This is the body of a needle gripper for yarn. It hangs on a post under a plate and carries two air cylinders. z = 0 is the plate's upper face; x = y = 0 is the post's axis.

- Plate underside at z = -5; the block stops against it.
- Post 17.9 mm across, ending at z = -15.5, with an M4 cross thread at z = -10.5 on the +y side.
- Cylinders 22 x 26 x 23 mm, one the other turned by 180°. The first seats at x = 10, z = -29, its axis rising outward at 30°. Two M3 screws, 6 mm above that axis, y = ±8.
- Needles 1.5 mm thick run parallel to it, 15.5 mm below, at y = 9 and -3. Tips stand at z = -55.7 withdrawn, -60.7 driven in. Withdrawn tips must be covered.
- A 2 mm wire guard enters the -y side at x = -4, z = -34.
- Each cylinder pulls with 35 N and pushes with 47 N. 2,000 a year.

Slanted seats and holes in a small body call for milling from 6061-T6 bar, with an angle plate for each cylinder. The block is anodised afterwards.

It is 26 mm square, as wide as the cylinders, and 51 mm long. Its end at z = -56 covers the withdrawn tips by 0.3 mm. The post sits in a flat-bottomed bore 10.5 mm deep, held by one countersunk M4 across.

Each cylinder lies in a notch that is open below; the notch's upper wall, 0.2 mm off, helps to keep the cylinder from turning. The needle holes are 3 mm wide. They start on 5 mm spot faces, because a drill that enters the upright side at a slant would wander.

Between the notches the neck is 8.8 mm thick. If one cylinder's full 47 N acted at the tips, 41 mm below, the stress would be 1,927 / 336 = 5.7 MPa. Two thin places need care in milling: 1.0 mm between notch and post bore, and 0.9 mm between the countersink and the top face.

The model, in build123d:

```python
"""Gripper block."""

from collections import namedtuple
from functools import cache
from build123d import *

LEAD = 0.5
PITCH = {2: 0.4, 2.5: 0.45, 3: 0.5, 4: 0.7, 5: 0.8, 6: 1, 8: 1.25, 12: 1, 20: 1.5}
CLEAR = {2: 2.4, 2.5: 2.9, 3: 3.4, 4: 4.5, 6: 6.6, 8: 9}
POST_D = 18
POST_SEAT = 10.5
PLATE_T = 5
BLOCK_W, BLOCK_H = 26, 51
BLOCK_SCREW_Z, BLOCK_SINK = -10.5, 9.2
SLANT = 30
SEAT_AT = (10, -29)
SLIDE_H = 22
SLIDE_L = 23
STEP_PLAY = 0.2
NEEDLE_DROP = 15.5
NEEDLE_Y = (9, -3)
GUIDE_D = 3
GUIDE_SPOT = 5
GUIDE_SINK = 7.5
SLIDE_SCREWS = [(-6, 8), (-6, -8)]
GUARD_D = 2
GUARD_AT = (-4, -34)
GUARD_SEAT = 6
Holes = namedtuple("Holes", "name places d depth kind through", defaults=("drill", False))
UP = (Align.CENTER, Align.CENTER, Align.MIN)
DOWN = (Align.CENTER, Align.CENTER, Align.MAX)


def spaced(count, start=0):
    return [start + 360 * k / count for k in range(count)]


def radial(r, angles, z):
    """Places round a barrel, facing outward."""
    return [Rot(0, 0, a) * Pos(r, 0, z) * Rot(0, 90, 0) for a in angles]


def sunk(places, depth):
    return [place * Pos(0, 0, -depth) for place in places]


def pilot_hole(holes):
    """Diameter and depth of the hole that a tap or reamer needs."""
    if holes.kind == "ream":
        return round(holes.d - 0.2, 1) if holes.d <= 13 else holes.d - 0.25, holes.depth + (0 if holes.through else 0.6)
    pitch = PITCH[holes.d]
    return holes.d - pitch, holes.depth + (0 if holes.through else 1.6 * pitch)


def cut(*patterns):
    """Cuts patterns of holes in the part being built."""
    for holes in patterns:
        with Locations(*sunk(holes.places, holes.depth)):
            Cylinder(holes.d / 2, holes.depth, align=UP, mode=Mode.SUBTRACT)
        if holes.kind in ("tap", "ream") and not holes.through:
            d, depth = pilot_hole(holes)
            with Locations(*holes.places):
                Cylinder(d / 2, depth, align=DOWN, mode=Mode.SUBTRACT)


def profile(outside, inside=()):
    """Half section of a round piece from (r, z) corners, both lists rising in z; a third number rounds that corner."""
    corners = [*outside, *(inside[::-1] or [(0, outside[-1][1]), (0, outside[0][1])])]
    face = Face(Wire.make_polygon([(c[0], 0, c[1]) for c in corners]))
    for r, z, radius in (c for c in corners if len(c) > 2):
        face = face.fillet_2d(radius, [face.vertices().sort_by_distance((r, 0, z))[0]])
    return face


SEATS = [Rot(0, 0, a) * Pos(SEAT_AT[0], 0, SEAT_AT[1]) * Rot(0, 90 - SLANT, 0) for a in spaced(2)]
GUARD = Pos(GUARD_AT[0], -BLOCK_W / 2, GUARD_AT[1]) * Rot(90, 0, 0)


def block_holes():
    guides = [seat * Pos(NEEDLE_DROP, y) for seat in SEATS for y in NEEDLE_Y]
    return dict(
        post=Holes("post's seat", [Pos(0, 0, -PLATE_T)], POST_D, POST_SEAT, "flat"),
        screw=Holes("block screw", radial(BLOCK_W / 2, [90], BLOCK_SCREW_Z), CLEAR[4], (BLOCK_W - POST_D) / 2 + LEAD, through=True),
        seats=Holes("cylinder threads", [seat * Pos(*p) for seat in SEATS for p in SLIDE_SCREWS], 3, 5.5, "tap"),
        spots=Holes("spot faces", guides, GUIDE_SPOT, GUIDE_SINK, "flat"),
        guides=Holes("needle guides", sunk(guides, GUIDE_SINK), GUIDE_D, 23, through=True),
        guard=Holes("guard seat", [GUARD], GUARD_D + 0.1, GUARD_SEAT + LEAD),
    )


@cache
def make_gripper_block():
    with BuildPart() as block:
        with Locations((0, 0, -PLATE_T)):
            Box(BLOCK_W, BLOCK_W, BLOCK_H, align=DOWN)
        with Locations(*SEATS):
            Box(SLIDE_H + 2 * STEP_PLAY, 2 * BLOCK_W, SLIDE_L, align=UP, mode=Mode.SUBTRACT)
        cut(*block_holes().values())
        revolve(profile([(POST_D / 2, -PLATE_T - LEAD), (POST_D / 2 + LEAD, -PLATE_T)]), Axis.Z, mode=Mode.SUBTRACT)
        with Locations(*block_holes()["screw"].places):
            Cone(0, BLOCK_SINK / 2, BLOCK_SINK / 2, align=DOWN, mode=Mode.SUBTRACT)
    return block.part


result = make_gripper_block()
```
